If a driverless cart runs into something hard, its thin outer skirt must not fold back into the works. Design the member that backs it up, one at each end of the chassis.

Datum: floor under the cart's centre, y toward the end. The chassis offers an upright 8 mm steel wall at y 262, from z 24 to 105 and flat from z 42 to 95 between its bends, and a deck above with its underside at z 105 and air vents around y 339. The skirt's inside is bowed: y 498 on the centre line, y 495 at 120 mm to either side. Keep 6 mm from it, for welding errors. The drives can push with 1.3 kN. The laden cart weighs 700 kg and runs at up to 0.8 m/s.

At the front the member also carries a laser scanner with a 60 mm square base at z 85, centred on y 461, with four M4 threads on a 40 mm square underneath. Castors sweep everything beyond 145 mm from the centre line. 600 a year.

A push along the cart wants a straight strut, and the scanner wants a flat seat at z 85. A channel open downward gives both. I bend it from 3 mm S235, 240 mm wide, with legs down to z 34. It runs from the chassis wall at y 262 to y 489 at its outer edges, which leaves 6 mm to the skirt. A straight front edge would leave 9 in the middle, and that is too short: the scanner's base reaches y 491, so a post that dents the skirt there would meet the scanner 2 mm before the steel. So the top's front edge is an arc 6 mm from the skirt, from y 489 at the sides to y 492 in the middle, which puts it about 1 mm ahead of the scanner.

The top has a window of 184 x 134 mm, so the deck's vents above stay open. What remains beside it, two corners with about 450 mm² in all, carries 1.3 kN at 3 MPa. That is the steady push only. A run-in at full speed brings 0.5 x 700 x 0.8² = 224 J, and the corners yield at 450 x 235 = 106 kN at most. So it can crumple the channel, by about 2 mm at that load, or 8 mm at a quarter of it if the blow comes low on the legs. The skirt is still held off, but the scanner moves back with its seat, and both must be checked before the cart runs again.

Four 4.5 mm holes take the scanner's screws from below, which is easy because the channel is open there. The rear one has the same holes and doesn't use them. It is laser-cut, bent and welded to the wall. The legs' lowest 8 mm stand up to 2 mm off the wall's lower bend, so their welds end at z 42.

The model, in build123d:

```python
"""Nose. Channel from the pan's step to near the skirt, which gives under a hard blow until it bears here. The front one carries the scanner"""

from math import sqrt
from build123d import *

LENGTH = 1000
BOW_R = 2400
SKIRT_T = 2
SHELL_GAP = 6  # from the skirt to the chassis; each weldment holds 3 either way over its length
PAN_T = 8
STEP_Y = 254
NOSE_W, NOSE_T, NOSE_Z, NOSE_BOTTOM = 240, 3, 85, 34
BATTERY_Y = 339
SCANNER_Y = 461
SCANNER_PITCH = 40
CLEAR = {3: 3.4, 4: 4.5, 5: 5.5, 6: 6.6, 8: 9, 10: 11}
BOW_CY = LENGTH / 2 - BOW_R
NOSE_Y = round(BOW_CY + sqrt((BOW_R - SKIRT_T - SHELL_GAP) ** 2 - (NOSE_W / 2) ** 2))
SIDES = (1, -1)


def corners(x, y, at=(0, 0)):
    return [(at[0] + i * x, at[1] + j * y) for i in SIDES for j in SIDES]


SCANNER_SCREWS = corners(SCANNER_PITCH / 2, SCANNER_PITCH / 2, (0, SCANNER_Y))


def folded(points, t, r):
    """The section of a sheet bent at right angles along a centre line."""
    line = [Vector(*p) for p in points]
    ways = [(b - a).normalized() for a, b in zip(line, line[1:])]
    normals = [Vector(-w.Y, w.X) for w in ways]
    shifts = [normals[0], *(a + b for a, b in zip(normals, normals[1:])), normals[-1]]
    with BuildSketch() as section:
        outline = [p - n * t / 2 for p, n in zip(line, shifts)] + [p + n * t / 2 for p, n in zip(line, shifts)][::-1]
        Polygon(*outline, align=None)
        for p, n, a, b in zip(line[1:], shifts[1:], ways, ways[1:]):
            inward = 1 if a.cross(b).Z > 0 else -1
            for way, radius in ((inward, r), (-inward, r + t)):
                fillet(section.vertices().sort_by_distance(p + n * way * t / 2)[0], radius)
    return section.sketch


top, leg = NOSE_Z - NOSE_T / 2, (NOSE_W - NOSE_T) / 2
flat = NOSE_W / 2 - 2 * NOSE_T  # from the middle to where the bends begin
with BuildPart() as nose:
    with BuildSketch(Plane.XZ.offset(-NOSE_Y)):
        add(folded([(-leg, NOSE_BOTTOM), (-leg, top), (leg, top), (leg, NOSE_BOTTOM)], NOSE_T, NOSE_T))
    extrude(amount=NOSE_Y - STEP_Y - PAN_T)
    with BuildSketch(Plane.XY.offset(NOSE_Z)):  # the top's front edge follows the skirt's bow, to meet a blow before the scanner does
        with BuildLine():
            bow = ThreePointArc((-flat, NOSE_Y), (0, LENGTH / 2 - SKIRT_T - SHELL_GAP), (flat, NOSE_Y))
            Line(bow @ 1, bow @ 0)
        make_face()
    extrude(amount=-NOSE_T)
    with BuildSketch(Plane.XY.offset(NOSE_Z)):
        with Locations((0, BATTERY_Y + 10)):
            RectangleRounded(NOSE_W - 56, 134, 20)
        with Locations(SCANNER_SCREWS):
            Circle(CLEAR[4] / 2)
    extrude(amount=-NOSE_T, mode=Mode.SUBTRACT)

result = nose.part
```
